Between the last reducer of a robot arm and its air-worked hand sits one part that turns the hand and closes the bottom of its air cylinder. Zero is the reducer's output face; the hand is on the + side.

- Reducer output: eight M3 threads, 5.5 deep, on Ø43, and a Ø36 bore to centre in.
- Motor shaft's front bearing, 12 × 21 × 5, from −2 to +3.
- Hand: seats at +7 on a Ø70 pilot, which reaches 2 mm down over the rim; below it the hand's bore is Ø72 and open to the air. Six M4 screws on Ø62 at ±40° from 0, 120 and 240°, and a Ø4 pin on the same circle at 120°.
- The hand's Ø52 piston rests on the +7 face with about 320 N. Its Ø11 nose reaches 3.5 mm below, round a Ø7.4 air stem.
- The space under the piston must breathe.
- Torque 18 N m at peak; three a year.

Hand, reducer and shaft bearing must run true to each other. The Ø36 pilot, the Ø21 bearing seat and the Ø70 rim that centres the hand are therefore turned in one chucking, from 6061-T6 bar, before the disc is parted off.

The disc is 7 mm thick, as the hand's seat requires, and a 2 mm spigot enters the reducer. The bearing uses both: 2 mm of its seat are in the spigot and 3 in the disc. Past it an 18.5 mm bore clears the piston's nose and the stem.

The eight reducer screws are sunk 3.3 mm, so their M3 heads stay below the face that the piston rests on. The hand's six M4 threads run through the full 7 mm, and the pin is pressed in.

Two radial grooves, 4 wide and 3.5 deep, run from 15 mm radius to the rim. They start under the piston, so air leaves and enters even when it sits on the face. At the rim the hand's pilot covers their upper 2 mm; the lower 1.5 mm stays open.

CAD program (build123d, mm):

```python
"""J6 flange. Carries the hand and the shaft's front bearing; its two grooves vent the back of the grip's piston.
The reducer's output face, the brief's zero, is at z = 77.5 here; the hand is on the +z side."""

import math
from build123d import *

FIT = 0.03
TIGHT = 0.01
CLEAR = {3: 3.4, 4: 4.5, 5: 5.5, 6: 6.6, 8: 9, 10: 11, 12: 13.5}
CBORE = {3: 6.2, 4: 7.6, 5: 9.5, 6: 11, 8: 14.5, 10: 17.5}
FINGERS = 3
J6_SEAT_Z = 60
FLANGE_Z = 84.5
FLAT_UNIT = dict(od=70, high=14, pcd=64, out=17.5, outd=49, opcd=43, pilot=36, generator=(9.5, 15), bore=14)  # flat strain wave unit, size 14, from its seat
J6_FRONT_BEARING = (12, 21, 5)
J6_BEARING_Z = (59, 75.5)
TOOL_PCD, TOOL_SCREW_ANGLE, TOOL_PIN, VENT = 62, 40, 4, (4, 3.5)  # the flange closes the grip's cylinder, so its pattern is the hand's own
UP = (Align.CENTER, Align.CENTER, Align.MIN)
DOWN = (Align.CENTER, Align.CENTER, Align.MAX)
FLIP = Rot(180, 0, 0)


def polar(r, angle, at=(0, 0)):
    return at[0] + r * math.cos(math.radians(angle)), at[1] + r * math.sin(math.radians(angle))


def bolt_circle(d, count, start=0):
    return [polar(d / 2, start + 360 * k / count) for k in range(count)]


def disc(d, z0, z1, at=((0, 0),), mode=Mode.ADD):
    """Round bosses from z0 to z1."""
    with Locations(*[(x, y, min(z0, z1)) for x, y in at]):
        Cylinder(d / 2, abs(z1 - z0), align=UP, mode=mode)


def bore(d, z0, z1, at=((0, 0),)):
    """Round holes from z0 to z1."""
    disc(d, z0, z1, at, Mode.SUBTRACT)


def counterbore(m, z_head, z_face, z_end, at):
    """Holes for cap screws whose heads seat at z_head."""
    bore(CBORE[m], z_head, z_face, at)
    bore(CLEAR[m], z_head, z_end, at)


def lead_in(d, z, way, at=(0, 0), size=0.5):
    """The chamfer at the mouth of a bore; way is 1 if the mouth looks up."""
    with Locations(Pos(*at, z) * (Rot() if way > 0 else FLIP)):
        Cone(d / 2, d / 2 + size, size, align=DOWN, mode=Mode.SUBTRACT)


def rim_at(part, d, z):
    """The round edge of that diameter at that height."""
    return [e for e in part.edges().filter_by(GeomType.CIRCLE) if abs(e.radius - d / 2) < 0.005 and abs(e.arc_center.Z - z) < 0.005]


def slab(sketch, z0, z1, mode=Mode.ADD):
    """A sketch extruded from z0 to z1."""
    extrude(Pos(0, 0, z0) * sketch, amount=abs(z1 - z0), dir=(0, 0, 1 if z1 > z0 else -1), mode=mode)


def pocket(sketch, z0, z1):
    slab(sketch, z0, z1, Mode.SUBTRACT)


FINGER_ANGLES = [360 * k / FINGERS for k in range(FINGERS)]
beside_fingers = lambda r, angle: [polar(r, a + s * angle) for a in FINGER_ANGLES for s in (-1, 1)]
TOOL_SCREWS, TOOL_PIN_AT = beside_fingers(TOOL_PCD / 2, TOOL_SCREW_ANGLE), polar(TOOL_PCD / 2, FINGER_ANGLES[1])
J6_OUTPUT_HOLES = bolt_circle(FLAT_UNIT["opcd"], 8, 22.5)
J6_OUT_Z = J6_SEAT_Z + FLAT_UNIT["out"]
J6_OUT_HEAD_Z = FLANGE_Z - 3.3


def flange_vents():
    with BuildSketch(mode=Mode.PRIVATE) as vents:
        with PolarLocations(FLAT_UNIT["od"] / 2 - 7, 2):
            SlotOverall(26, VENT[0])
    return vents.sketch


seat, low = J6_FRONT_BEARING[1] - TIGHT, J6_BEARING_Z[1]
with BuildPart() as flange:
    disc(FLAT_UNIT["od"] - FIT, J6_OUT_Z, FLANGE_Z)
    disc(FLAT_UNIT["pilot"] - FIT, low, J6_OUT_Z)
    chamfer(rim_at(flange.part, FLAT_UNIT["od"] - FIT, FLANGE_Z) + rim_at(flange.part, FLAT_UNIT["pilot"] - FIT, low), 0.4)
    bore(seat, low, low + J6_FRONT_BEARING[2])
    bore(J6_FRONT_BEARING[1] - 2.5, low, FLANGE_Z)
    lead_in(seat, low, -1, size=0.3)
    pocket(flange_vents(), FLANGE_Z - VENT[1], FLANGE_Z)
    counterbore(3, J6_OUT_HEAD_Z, FLANGE_Z, J6_OUT_Z, J6_OUTPUT_HOLES)
    bore(4, J6_OUT_Z, FLANGE_Z, TOOL_SCREWS)
    bore(TOOL_PIN - TIGHT, J6_OUT_Z, FLANGE_Z, [TOOL_PIN_AT])

result = flange.part
```
